An M12 cap screw with an 18 mm head, tightened to 55 kN, holds a drive wheel's hub on its shaft, and this washer passes the force from the head to the hub. The hub's flat face lies at the bottom of a 78 mm bore and has a central hole 36 mm wide at its mouth, with two opposite keyways 10 wide and 41.6 across, in which the shaft's threaded end stops 1 mm below the face. It is splashed with mud and water, and 80 a year are needed.

The washer bridges a 36 mm hole with 55 kN in its middle, so it is a small bent plate. At 50 mm diameter and 10 thick, the moment across a diameter is 55 000/π × 13.5 = 236 N m on 617 mm³, or 383 MPa. At 6 mm thick it would be over 1000.

Under the screw's head the pressure is 55 000 N on 100 mm², about 550 MPa. That rules out aluminium and mild steel; 42CrMo4 takes it. On the hub the 50 mm rim lowers it to 62 MPa.

The shape is plain turning: a 13 mm hole, a 0.5 mm chamfer under the head and 1 mm on the outer edge. Zinc flake protects it. In the 78 mm bore, 14 mm remains all round for fingers or a hook.

The part in FreeCAD (millimetres):

```python
"""Hub washer."""

import FreeCAD as App
import Part
from FreeCAD import Vector

CLEAR = {3: 3.4, 4: 4.5, 5: 5.5, 6: 6.6, 8: 9, 10: 11, 12: 13}
LEAD_IN = 0.5
HUB_SCREW = 12
HUB_WASHER_D = 50
HUB_WASHER_T = 10


def half_section(points):
    """Corners (r, z) of a round piece; (r, z, c) is chamfered by c."""
    corners = [Vector(p[0], 0, p[1]) for p in points]
    outline = []
    for i, corner in enumerate(corners):
        if len(points[i]) == 3:
            size = points[i][2]
            before = (corners[i - 1] - corner).normalize()
            after = (corners[(i + 1) % len(corners)] - corner).normalize()
            outline += [corner + before * size, corner + after * size]
        else:
            outline.append(corner)
    return Part.Face(Part.makePolygon(outline + outline[:1]))


HUB_WASHER_SECTION = [(CLEAR[HUB_SCREW] / 2, 0), (HUB_WASHER_D / 2, 0), (HUB_WASHER_D / 2, HUB_WASHER_T, 1), (CLEAR[HUB_SCREW] / 2, HUB_WASHER_T, LEAD_IN)]

washer = half_section(HUB_WASHER_SECTION).revolve(Vector(0, 0, 0), Vector(0, 0, 1), 360)

result = washer
Part.show(result)
```
